On a ground cross shaft of 20 diameter sit a steel track roller, 35 across, and next to it a steel scissor arm. In each lift the roller turns about once while the arm swings 11 degrees, and something must hold the two apart.

The roller's end face is 6.0 from the arm's face. The arm's bore is 23 with a 0.5 chamfer, and holds a plastic bush that ends flush. Play is provided between this roller and its twin at the other end of the shaft, where a spacer tube is 1.0 shorter than its space, so none is wanted here. Side forces are small, since other parts guide the lift sideways.

Nobody will grease this place. Each robot has two, so we need 400 a year.

Without grease, steel on steel would squeal and wear, so the ring is acetal, which slides dry on both faces. At 400 a year it is turned from rod in one short job; a mould would not pay.

The length is the full 6.0 gap. The bore is 20.3, loose enough to turn freely on the shaft and to slip on by hand.

The outside diameter is the real choice. The arm's chamfer opens to 24, so a ring of that size would bear only on the end of the soft bush. At 30 it rests on a band of steel almost 3 mm wide all round, and still stays inside the roller's 35.

All edges have a 0.3 chamfer, so the ring can go on either way round.

CAD program (build123d, mm):

```python
"""Thrust ring."""

from functools import cache
from build123d import *

LEAD_IN = 0.5
INNER_ARM_Y = 165
SHAFT_D = 20
CAM_ROLLER = (20, 35, 14)
CAM_Y = 146
CAM_T = 12


def outline(points, radius=0):
    """A polygon with rounded corners; a point's third number is its own radius."""
    turn = sum(a[0] * b[1] - a[1] * b[0] for a, b in zip(points, [*points[1:], points[0]]))
    with BuildSketch(mode=Mode.PRIVATE) as sketch:
        Polygon(*[p[:2] for p in (points if turn > 0 else points[::-1])], align=None)
        for x, y, *own in points:
            if r := (own or [radius])[0]:
                fillet(sketch.vertices().sort_by_distance((x, y, 0))[0], r)
    return sketch.sketch


def turned(profile, mode=Mode.ADD):
    """Revolves a half section (radius, z) about Z."""
    revolve(Plane.XZ * outline(profile), Axis.Z, mode=mode)


def sleeve(bore, d, length, z=0, edge=0):
    """A ring's half section, with chamfered outer edges."""
    rim = [(d / 2 - edge, z), (d / 2, z + edge), (d / 2, z + length - edge), (d / 2 - edge, z + length)]
    return [(bore / 2, z), *(rim if edge else rim[1:3]), (bore / 2, z + length)]


def bush_section(bore, d, length, edge=LEAD_IN):
    """A turned bush's half section, with all four edges chamfered."""
    return [(bore / 2, edge), (bore / 2 + edge, 0), *sleeve(bore, d, length, 0, edge)[1:-1], (bore / 2 + edge, length), (bore / 2, length - edge)]


ROLLER_Y = CAM_Y + (CAM_T - CAM_ROLLER[2]) / 2
THRUST_RING = (SHAFT_D + 0.3, 30, INNER_ARM_Y - ROLLER_Y - CAM_ROLLER[2])


@cache
def make_thrust_ring():
    with BuildPart() as ring:
        turned(bush_section(*THRUST_RING, 0.3))
    return ring.part


result = make_thrust_ring()
```
